A cylinder's front block has to be centred in a machine bracket, and its rod seal must be kept from blowing out. One piece should do both.

Take the mounting face, where block and bracket meet, as zero. The block has a 56 H9 recess, 4 mm deep, with two M4 threads in its floor, 44.5 mm apart across the axis. The bracket has a 32 H8 bore, at least 8 mm deep, and lies flat on the block, so nothing else may stand above zero.

A 32 mm rod seal ends level with the recess floor. Only its wiping lip, 24 mm across, reaches 3 mm further forward and must stay free. A 20 mm rod slides through without touching. At 10 bar the seal pushes forward with 490 N. Cleaning water reaches the front. Make 1,200 a year.

A disc with a boss does both jobs. It is turned from 6061-T6 and anodised against the water. Boss and rim must run true to each other, because any error shifts the cylinder in its bracket.

The disc is 55.94 mm across and the boss 31.94 mm, which leaves 0.06 mm of play in each seat before tolerances. At 3.8 mm thick, the disc lies 0.2 mm under the mounting face, so the bracket bears on the block. The boss stands 6 mm into the bracket, with a 0.8 mm chamfer to find the bore.

Two countersunk M4 screws stay below the face. Each takes 245 N from the seal, about 28 MPa in the thread. A 25 mm pocket, 3.5 mm deep, leaves the wiping lip free while the disc holds the rest of the seal. The 21 mm bore clears the rod by 0.5 mm a side.

The part in OpenSCAD (millimetres):

```openscad
// Locator. Its back, z = 0, lies on the recess floor, 4 mm under the mounting face; +z points into the bracket.

$fn = 96;

eps = 0.01;

EDGE = 0.5; // edge break
// the boss enters the bracket's 32 H8 bore
LOCATOR_D = 56;
BOSS_D = 32;
BOSS_H = 6.2;
BOSS_EDGE = 0.8;
LOCATOR_BORE = 21;
LOCATOR_T = 3.8;
LOCATOR_PLAY = 0.06;
WIPER_ROOM_D = 25;
WIPER_ROOM_L = 3.5;
SCREW_SPAN = 44.5;
M4_CLEAR = 4.5;
M4_SINK = 9.1;

module body() {
    r = (LOCATOR_D - LOCATOR_PLAY) / 2;
    boss_r = (BOSS_D - LOCATOR_PLAY) / 2;
    h = LOCATOR_T + BOSS_H;

    rotate_extrude()
        polygon([
            [WIPER_ROOM_D / 2, 0],
            [r - EDGE, 0],
            [r, EDGE],
            [r, LOCATOR_T],
            [boss_r, LOCATOR_T],
            [boss_r, h - BOSS_EDGE],
            [boss_r - BOSS_EDGE, h],
            [LOCATOR_BORE / 2, h],
            [LOCATOR_BORE / 2, WIPER_ROOM_L],
            [WIPER_ROOM_D / 2, WIPER_ROOM_L]
        ]);
}

// countersunk 90 degrees, head at z = LOCATOR_T
module screw_hole() {
    translate([0, 0, -1])
        cylinder(d = M4_CLEAR, h = LOCATOR_T + 1 + eps);
    translate([0, 0, LOCATOR_T - M4_SINK / 2])
        cylinder(r1 = 0, r2 = M4_SINK / 2 + eps, h = M4_SINK / 2 + eps);
}

module locator() {
    difference() {
        body();
        for (y = [-SCREW_SPAN / 2, SCREW_SPAN / 2])
            translate([0, y, 0])
                screw_hole();
    }
}

locator();
```
